A micro servo's output shaft and last wheel take 1.08 N·m at stall plus 70 N sideways on the lever; heights run from the shaft's inner end. It turns in two 4 × 9 × 2.5 mm ball bearings, at 0.2 to 2.7 and 9.55 to 12.05 mm, with 0.1 mm end float, and is driven at 3.1:1 by a 10-tooth pinion, module 0.3, 20°, shift 0.6, on an axis 6.35 mm away between 4.35 and 7.6 mm, which also carries a 7.9 mm wheel at 2.9 to 3.45, a 2.8 mm pinion from there to 4.35 and a 9.4 mm wheel at 7.6 to 9.15. Outside the cover, from 13 to 15.6 mm, it offers a 25-tooth, 3.9 mm spline and an M2.3 thread for a screw entering 4.4 mm, and inside a hole for a 1.525 × 2 mm stem; our hob's limit is module 0.3, and we build 10,000 a year.

Lost motion and space both argue for wheel, journals and spline in one piece. A hob can cut the 31-tooth wheel at module 0.3, but it can't run out at the foot of the spline. So the blank is moulded in 16MnCr5 powder with its spline, then turned, hobbed, case hardened 0.06 mm deep at the teeth and ground on the journals.

The neighbours set the diameters. The 9.4 mm wheel leaves room for a 3.1 mm neck with 0.09 mm to spare; stall makes 16 × 1080 / (π × 3.1³) = 185 MPa of torsion there. The shoulder under the wheel is 4.5 mm, 0.13 mm clear of the 7.9 mm wheel. The teeth's lower ends are chamfered 0.1 mm, because their tips would otherwise overlap the small pinion's if the float brought them level.

The journals are 3.995 mm, so the shaft slides out of its bearings. A 3.7 mm relief at each shoulder lets the grinding wheel run out.

The part in build123d (millimetres):

```python
"""Output gear. Wheel, journals and spline in one piece; the origin is at the shaft's inner end."""

import math
from build123d import *

PRESSURE_ANGLE = 20
THINNING = (0.1, 0.1, 0.06, 0.025)  # of the module, off each tooth; with the play of pin, journals and bearings, 0.8 degree of backlash at the output
MODULE = (0.15, 0.15, 0.2, 0.3)
WHEEL_TEETH = (53, 59, 45, 31)
WHEEL_SHIFT = (-0.918, -1.207, 0.033, 0.141)  # what the centres leave for the wheel
WHEEL_ADDENDUM = (0.9, 0.9, 1, 0.92)  # topped to keep the tip clearance
WHEEL_FILLET = (0.7, 0.7, 0.5, 0.5)
TIP_CHAMFER = 0.1  # at the ends of teeth that float past a fillet or another gear's tips
BEARING = (4, 9, 2.5)
LOWER_BEARING_Z = 15.8
COLLAR_Z = 25.05
JOURNAL_D = BEARING[0] - 0.005  # g5: the shaft slides into its bearings, and lifts out with its magnet once the cover is off
RELIEF_D, RELIEF_W = 3.7, 0.4  # grinding relief at each shoulder
SHAFT_END_Z, SHAFT_TOP_Z = 15.6, 31.2
SHOULDER_D, NECK_D, NECK_R, COLLAR_D, COLLAR_H = 4.5, 3.1, 0.2, 4.8, 0.2
OUTPUT_WHEEL_Z, OUTPUT_WHEEL_H = 20.05, 3
SHAFT_CHAMFER = 0.2
SPLINE_TEETH, SPLINE_D, SPLINE_ROOT_D, SPLINE_LAND = 25, 3.9, 3.5, 0.1  # 25T micro servo spline, 4 mm size
SPLINE_Z = 28.6
SHAFT_LEVELS = [round(z - SHAFT_END_Z, 2) for z in (LOWER_BEARING_Z + BEARING[2], OUTPUT_WHEEL_Z, COLLAR_Z, SPLINE_Z, SHAFT_TOP_Z)]
HORN_THREAD = 2.3
HORN_PITCH = 0.4
HORN_TAP_DEPTH, HORN_DRILL_DEPTH = 5, 5.6
STEM_D = 1.5
STEM_HOLE_DEPTH = 2.6
LEAD_IN = 0.15


def level(z):
    return Plane.XY.offset(z)


def from_below(x, z):
    """A face that looks down, for holes that run upward."""
    return Plane((x, 0, z), z_dir=(0, 0, -1))


def polar(radius, angle):
    return radius * math.cos(angle), radius * math.sin(angle)


def tip_radius(module, teeth, shift, addendum):
    return module * (teeth / 2 + addendum + shift)


def gear_outline(module, teeth, shift, addendum, root_fillet, thinning, on_left):
    """Involute spur teeth with filleted roots. The left gear of a mesh has a gap toward +X, the right one a tooth toward -X."""
    alpha, step = math.radians(PRESSURE_ANGLE), 2 * math.pi / teeth
    base, root = module * teeth / 2 * math.cos(alpha), module * (teeth / 2 - 1.25 + shift)
    tip, radius = tip_radius(module, teeth, shift, addendum), root_fillet * module
    involute = lambda angle: math.tan(angle) - angle
    half = lambda r: (math.pi / 2 + 2 * shift * math.tan(alpha) - thinning) / teeth + involute(alpha) - involute(math.acos(min(base / r, 1)))
    # The fillet leaves the root circle at the heel and meets the flank at the waist; below the base circle the flank is radial
    centre = root + radius
    waist, heel = math.sqrt(centre**2 - radius**2), half(base) + math.asin(radius / centre)
    if waist > base:
        waist, heel = math.hypot(base, math.sqrt(centre**2 - base**2) - radius), half(centre) + radius / base
    foot, mid = max(base, waist), step / 2 if on_left else math.pi
    with BuildLine() as tooth:
        for side in (-1, 1):
            Spline(*[polar(r, mid + side * half(r)) for r in (foot + (tip - foot) * share for share in (0, 0.15, 0.5, 1))])
            if waist < foot:
                Line(polar(waist, mid + side * half(foot)), polar(foot, mid + side * half(foot)))
            RadiusArc(polar(waist, mid + side * half(foot)), polar(root, mid + side * heel), side * radius)
        ThreePointArc(polar(tip, mid - half(tip)), polar(tip, mid), polar(tip, mid + half(tip)))
        ThreePointArc(polar(root, mid + heel), polar(root, mid + step / 2), polar(root, mid + step - heel))
    with BuildSketch() as outline:
        make_face([edge.rotate(Axis.Z, k * 360 / teeth) for k in range(teeth) for edge in tooth.edges()])
    return outline.sketch


def wheel_outline(stage):
    return gear_outline(MODULE[stage], WHEEL_TEETH[stage], WHEEL_SHIFT[stage], WHEEL_ADDENDUM[stage], WHEEL_FILLET[stage], THINNING[stage], stage == 1)


def wheel_radius(stage):
    return tip_radius(MODULE[stage], WHEEL_TEETH[stage], WHEEL_SHIFT[stage], WHEEL_ADDENDUM[stage])


def tip_chamfer_outline(stage, z, inward):
    """What is turned off a wheel's rim at its face z; inward is the way along Z into the wheel."""
    rim = wheel_radius(stage)
    with BuildSketch(Plane.XZ) as corner:
        Polygon((rim - TIP_CHAMFER, z), (rim + TIP_CHAMFER, z), (rim + TIP_CHAMFER, z + 2 * inward * TIP_CHAMFER), align=None)
    return corner.sketch


def spline_points(grip=0):
    step, tip, root = 2 * math.pi / SPLINE_TEETH, SPLINE_D / 2 - grip, SPLINE_ROOT_D / 2 - grip
    land = SPLINE_LAND / SPLINE_D
    tooth = ((root, land - step / 2), (tip, -land), (tip, land), (root, step / 2 - land))
    return [polar(r, k * step + angle) for k in range(SPLINE_TEETH) for r, angle in tooth]


def circles(part, z, diameter):
    """The round edges of that diameter at height z."""
    return part.edges().filter_by(GeomType.CIRCLE).filter_by(lambda e: abs(e.radius - diameter / 2) < 1e-3 and abs(e.arc_center.Z - z) < 1e-3)


ON_BASE = (Align.CENTER, Align.CENTER, Align.MIN)

seat, wheel, collar, spline, top = SHAFT_LEVELS
with BuildPart() as gear:
    for diameter, z0, z1 in ((JOURNAL_D, 0, seat - RELIEF_W), (RELIEF_D, seat - RELIEF_W, seat), (SHOULDER_D, seat, wheel), (NECK_D, wheel, collar),
                             (COLLAR_D, collar - COLLAR_H, collar), (RELIEF_D, collar, collar + RELIEF_W), (JOURNAL_D, collar + RELIEF_W, spline)):
        with Locations((0, 0, z0)):
            Cylinder(diameter / 2, z1 - z0, align=ON_BASE)
    extrude(level(wheel) * wheel_outline(3), OUTPUT_WHEEL_H)
    revolve(tip_chamfer_outline(3, wheel, 1), Axis.Z, mode=Mode.SUBTRACT)  # clears the first pinion's tips
    fillet(circles(gear, wheel + OUTPUT_WHEEL_H, NECK_D) + circles(gear, collar - COLLAR_H, NECK_D) + circles(gear, wheel, SHOULDER_D), NECK_R)
    chamfer(circles(gear, 0, JOURNAL_D), SHAFT_CHAMFER)
    with BuildSketch(level(spline)):
        Polygon(*spline_points(), align=None)
    extrude(amount=top - spline)
    with BuildSketch(Plane.XZ):  # lead-in for the horn
        Polygon((SPLINE_D / 2 - SHAFT_CHAMFER, top), (SPLINE_D / 2 + SHAFT_CHAMFER, top - 2 * SHAFT_CHAMFER), (SPLINE_D / 2 + SHAFT_CHAMFER, top), align=None)
    revolve(axis=Axis.Z, mode=Mode.SUBTRACT)
    with Locations((0, 0, top)):  # M2.3 for the horn screw
        Hole(HORN_THREAD / 2, HORN_TAP_DEPTH)
        Hole((HORN_THREAD - HORN_PITCH) / 2, HORN_DRILL_DEPTH)
    with Locations(from_below(0, 0)):
        CounterSinkHole(STEM_D / 2, STEM_D / 2 + LEAD_IN, STEM_HOLE_DEPTH, 90)

result = gear.part
```
